- Hangs a gas block under the square aluminium tube of a spacecraft's arm.
- Tube: a flat seat, 38 mm square, on its underside, the datum. The wall there is 5 mm thick, with four M3 threads on a 29 mm square. Something slides inside, so no screw may reach the bore. M3 x 8 screws are in stock for this tube.
- Gas block: its top is a flat of 20 x 76 mm, 23 mm below the seat, long side across the arm. Two M3 x 25 screws come up through its 20 mm height, 27 mm apart across the arm, 6 mm behind the middle of the square. Seen from behind, with the tube on top, they lie 15 mm to the right of that middle and 12 mm to the left.
- With its sensor and lines the block weighs about 0.35 kg. Launch gives 15 g in any direction: 52 N, about 33 mm below the seat.
- Needed: 1 a year.

The screws into the tube set the foot's thickness. At 3.3 mm, an M3 x 8 holds by 4.7 mm in the 5 mm wall and ends 0.3 mm short of the bore. But a standard screw of this length may be 0.29 mm too long, and under a foot 0.1 mm thin it would then reach the bore. So the screws are measured before they go in, and any over 8.0 mm is filed down.

The foot is 38 mm square. Below it a solid stem, 20 x 38 mm, reaches down to the gas block at 23 mm. The stem is as wide as the block along the arm, and leaves 1.75 mm beside the heads of the foot's screws. Two M3 threads in its end take the block's screws, which engage by 5 mm.

At launch 52 N at 33 mm makes 1.7 N m. Over the 29 mm screw square that is about 30 N a screw, so a solid aluminium stem is more than strong enough, and hollowing it would save little for another set-up. The piece is milled from a block on a carrier, which is then faced off.

The model, in build123d:

```python
"""Manifold bracket, drawn as it hangs: x points ahead along the arm, z up. The origin lies in the gas block; the seat is at z = 31, and the middle of its screw square at x = 10, y = -4."""

import math
from build123d import *

PITCH = {2: 0.4, 2.5: 0.45, 3: 0.5, 4: 0.7, 5: 0.8, 6: 1}
CLEAR = {2: 2.4, 2.5: 2.9, 3: 3.4, 4: 4.5, 5: 5.5, 6: 6.6}
DRILL_POINT = 118
OUTER_STOCK = 60
SEAT_CORNER = 2
WALL_FOOT = 3.3
BOTTLE_R = 61
MANIFOLD_X = 1254
MANIFOLD_L = 20
MANIFOLD_Z = (-12, 8)
BRACKET_FOOT, BRACKET_Y, BRACKET_SCREWS, MANIFOLD_SCREWS_X, MANIFOLD_SCREWS_Y = 38, -4, 29, 4, (-19, 8)
DOWN = (0, 0, -1)
AHEAD = (1, 0, 0)


def outline(corners, plane=Plane.XY):
    """A sketch through corners (u, v). A third number rounds the corner to that radius; a negative one chamfers it."""
    points, runs = [Vector(*c[:2]) for c in corners], []
    for k, (p, corner) in enumerate(zip(points, corners)):
        a, b = (points[k - 1] - p).normalized(), (points[(k + 1) % len(points)] - p).normalized()
        r, half = corner[2] if len(corner) > 2 else 0, math.radians(a.get_angle(b)) / 2
        if r > 0:
            runs.append([p + a * (r / math.tan(half)), p + (a + b).normalized() * (r / math.sin(half) - r), p + b * (r / math.tan(half))])
        else:
            runs.append([p - a * r, p - b * r] if r else [p])
    edges = []
    for run, after in zip(runs, runs[1:] + runs[:1]):
        if len(run) > 1:
            edges.append(Edge.make_three_point_arc(*run) if len(run) == 3 else Edge.make_line(*run))
        if (run[-1] - after[0]).length > 1e-6:
            edges.append(Edge.make_line(run[-1], after[0]))
    return plane * Face(Wire(edges))


def facing(at, way, x=None):
    """A place whose z points along way."""
    return Location(Plane(origin=at, z_dir=way, x_dir=x))


def sink(places, *corners):
    """Takes a round hollow, given as (diameter, depth), out of the piece at each place."""
    hollow = Solid.revolve(outline([(0, 0), *[(d / 2, -depth) for d, depth in corners]], Plane.XZ), 360, Axis.Z)
    add([hollow.moved(place) for place in places], mode=Mode.SUBTRACT)


def point(d):
    return d / 2 / math.tan(math.radians(DRILL_POINT / 2))


def drilled(places, d, depth, blind=False):
    sink(places, (d, 0), (d, depth), (0, depth + blind * point(d)))


def tapped(places, d, engaged):
    """A blind thread with two pitches to spare, and two more of core hole."""
    core, thread = d - PITCH[d], engaged + 2 * PITCH[d]
    sink(places, (d, 0), (d, thread), (core, thread), (core, thread + 2 * PITCH[d]), (0, thread + 2 * PITCH[d] + point(core)))


def four(x, y, z=0):
    return [Pos(a * x, b * y, z) for a in (-1, 1) for b in (-1, 1)]


def rounded_box(w, h, r, plane=Plane.XY):
    return outline([(-w / 2, -h / 2, r), (w / 2, -h / 2, r), (w / 2, h / 2, r), (-w / 2, h / 2, r)], plane)


def on_face(size, x, way, across=0):
    """A place on one face of the forearm, its x along the arm."""
    return facing(Vector(way) * (size / 2) + (x, 0, 0), way, AHEAD) * Pos(0, across, 0)


BRACKET_SEAT = on_face(OUTER_STOCK, MANIFOLD_X + MANIFOLD_L / 2, DOWN, -BRACKET_Y)
MANIFOLD_BOLTS = [facing((MANIFOLD_SCREWS_X, y, MANIFOLD_Z[0]), DOWN) for y in MANIFOLD_SCREWS_Y]

block, seat = MANIFOLD_Z[1] - MANIFOLD_Z[0], Pos(-MANIFOLD_X, 0, BOTTLE_R) * BRACKET_SEAT
with BuildPart() as bracket:
    extrude(seat * rounded_box(BRACKET_FOOT, BRACKET_FOOT, SEAT_CORNER), WALL_FOOT, dir=DOWN)
    extrude(seat * rounded_box(MANIFOLD_L, BRACKET_FOOT, SEAT_CORNER), seat.position.Z - MANIFOLD_Z[1], dir=DOWN)
    drilled([seat * p for p in four(BRACKET_SCREWS / 2, BRACKET_SCREWS / 2, WALL_FOOT)], CLEAR[3], WALL_FOOT)
    tapped([p * Pos(0, 0, -block) for p in MANIFOLD_BOLTS], 3, 25 - block)

result = bracket.part
```
